Two cables leave a small positioning stage through a gate in its rear wall, and a tug of 40 N on either must not reach the solder joints inside. Please design the piece that fills the gate and holds them.

Datum: centre of the gate's flat roof, Z up, Y outward. The gate is 32.4 wide and 7 high, with 9.7 mm from the cover inside to the rear face, and is open below, where the stage stands on a machine plate that the piece may not touch. The roof has M2 threads 4.7 deep at X -12 and X +5.

The sensor coax, 3.1 mm over its soft sleeve, passes at X -5.5; the drive cable, 3.6 mm over its sleeve, at X +11.5. Both lie against the roof and get bent sideways outside. Cables arrive with plugs fitted. Clean air, 150 stages a year, one piece each.

As the plugs are already on, the cables can't be threaded through holes. The clamp is a block with two open grooves that press the cables against the gate's roof.

Each groove is shallower than its sleeved cable and wider by the same amount, so the squeezed sleeve has somewhere to go. For the coax it is 2.7 deep and 3.5 wide, a squeeze of 0.4 mm. For the drive cable it is 2.9 deep and 4.3 wide, a squeeze of 0.7. Outer groove mouths have 1 mm chamfers, so a cable bent sideways doesn't lie on a sharp edge.

The block is 32 x 9.5 x 6.6 mm, which leaves 0.4 mm above the machine plate. The two M2 screws are countersunk for the same reason. The drive cable lies outside both screws, so its grip needs the pull test most.

303 is milled from bar; it cuts easily and needs no coating.

The part in CadQuery (millimetres):

```python
"""Cable clamp. The origin is the centre of its underside, 6.6 below the gate's roof; Z up, Y outward."""

import cadquery as cq

CLEARANCE = {2: 2.4, 3: 3.4}
COUNTERSINK = 4.5
LEDGE_Z = 7
SUNK = 0.4
COAX_D, DRIVE_D = 2.5, 3  # both come ready made with their plugs
COAX_X, DRIVE_X = 0, 17  # from the middle of the stage, as is CLAMP_X, the middle of the gate
SLEEVE_T = 0.3
SQUEEZE = {COAX_D: 0.4, DRIVE_D: 0.7}  # a groove is so much shallower and wider than its sleeved cable
CLAMP_L, CLAMP_W, CLAMP_X, FLARE = 32, 9.5, 5.5, 1
CLAMP_H = LEDGE_Z - SUNK
CLAMP_HOLES = [(-12, 0), (5, 0)]
GROOVES = [(x - CLAMP_X, d + 2 * SLEEVE_T, SQUEEZE[d]) for x, d in ((COAX_X, COAX_D), (DRIVE_X, DRIVE_D))]
UP = (True, True, False)

clamp = cq.Workplane("XY").box(CLAMP_L, CLAMP_W, CLAMP_H, centered=UP)
for x, d, squeeze in GROOVES:
    depth = d - squeeze
    groove = cq.Workplane("XY", origin=(x, 0, CLAMP_H - depth)).box(d + squeeze, CLAMP_W, depth, centered=UP)
    clamp = clamp.cut(groove)
clamp = clamp.edges("(|Z and >Y) exc (<X or >X)").chamfer(FLARE)  # the grooves' mouths
clamp = (
    clamp.faces("<Z")
    .workplane(origin=(0, 0, 0))
    .pushPoints(CLAMP_HOLES)
    .cskHole(CLEARANCE[2], COUNTERSINK, 90)
)

result = clamp
```
